**What it does:** gives a climber a hold along one side of a steep set of boarding steps.

- It is fixed to the flat outer face of a side member, 80 mm deep and 25 mm thick. Datum: the member's lower end, on its centreline.
- The member has pairs of 6.6 mm holes at 700 and 1,880 mm along it, 18 mm to each side of the centreline.
- The grip runs on the climber's side, parallel to the member, with at least 80 mm free for a gloved hand.
- A climber may pull with 300 N anywhere, in any direction.
- No sharp ends; indoors.
- Two per set of steps, 20 a year.

One bent tube does the whole job: a long grip with a leg at each end that lies flat against the side member. The legs are 1,180 mm apart, to match the bolt pairs.

The grip's axis stands 150 mm from the member's centreline. From face to face that leaves 150 − 9 − 40 = 101 mm for the hand.

The tube is 18 × 2 mm in 6061-T6. Counted as simply supported, the grip sees 300 × 1.18 / 4 = 88.5 N m, and 88,500 / 363 = 244 MPa. That is under the 276 MPa yield, and the stiff legs lower it further.

The bends have a radius of 90 mm, five times the tube's diameter, which leaves 95 mm of each leg straight. The two 6.6 mm holes in each leg fall in this part. They are drilled after bending, so that springback does not shift them.

Left open, the tube's two sawn ends would be sharp, so they are deburred and each closed with a rubber plug for 18 × 2 mm tube. The plug may reach at most 13 mm into the tube, as the nearest bolt hole begins 35 − 18 − 3.3 = 13.7 mm from the end.

CAD program (FreeCAD, mm):

```python
"""Step handrail: x runs up the side member from its lower end, y from its centreline toward the climber; z = 0 is the tube's axis, 9 mm off the member's outer face."""

import math

import FreeCAD as App
import Part
from FreeCAD import Vector

HANDRAIL_D = 18
HANDRAIL_WALL = 2
HANDRAIL_RADIUS = 90
HANDRAIL_ENDS = (700, 1880)
HANDRAIL_OUT = 150
HANDRAIL_FOOT = -35  # both sawn ends are deburred and closed with rubber plugs
HANDRAIL_BOLTS = [(x, y) for x in HANDRAIL_ENDS for y in (-18, 18)]
HANDRAIL_HOLE_D = 6.6

# Centreline of the tube
x1, x2 = HANDRAIL_ENDS
r = HANDRAIL_RADIUS
bend_y = HANDRAIL_OUT - r
k = r * math.sqrt(0.5)

start = Vector(x1, HANDRAIL_FOOT, 0)
p1 = Vector(x1, bend_y, 0)
m1 = Vector(x1 + r - k, bend_y + k, 0)
p2 = Vector(x1 + r, HANDRAIL_OUT, 0)
p3 = Vector(x2 - r, HANDRAIL_OUT, 0)
m2 = Vector(x2 - r + k, bend_y + k, 0)
p4 = Vector(x2, bend_y, 0)
end = Vector(x2, HANDRAIL_FOOT, 0)

path = Part.Wire([
    Part.LineSegment(start, p1).toShape(),
    Part.Arc(p1, m1, p2).toShape(),
    Part.LineSegment(p2, p3).toShape(),
    Part.Arc(p3, m2, p4).toShape(),
    Part.LineSegment(p4, end).toShape(),
])


def bent(d):
    """A rod bent in the plane z = 0."""
    profile = Part.Wire([Part.makeCircle(d / 2, start, Vector(0, 1, 0))])
    return path.makePipeShell([profile], True, False)


rail = bent(HANDRAIL_D).cut(bent(HANDRAIL_D - 2 * HANDRAIL_WALL))

# Bolt holes through both walls
holes = [
    Part.makeCylinder(HANDRAIL_HOLE_D / 2, HANDRAIL_D + 2, Vector(x, y, -HANDRAIL_D / 2 - 1))
    for x, y in HANDRAIL_BOLTS
]

result = rail.cut(holes)
Part.show(result)
```
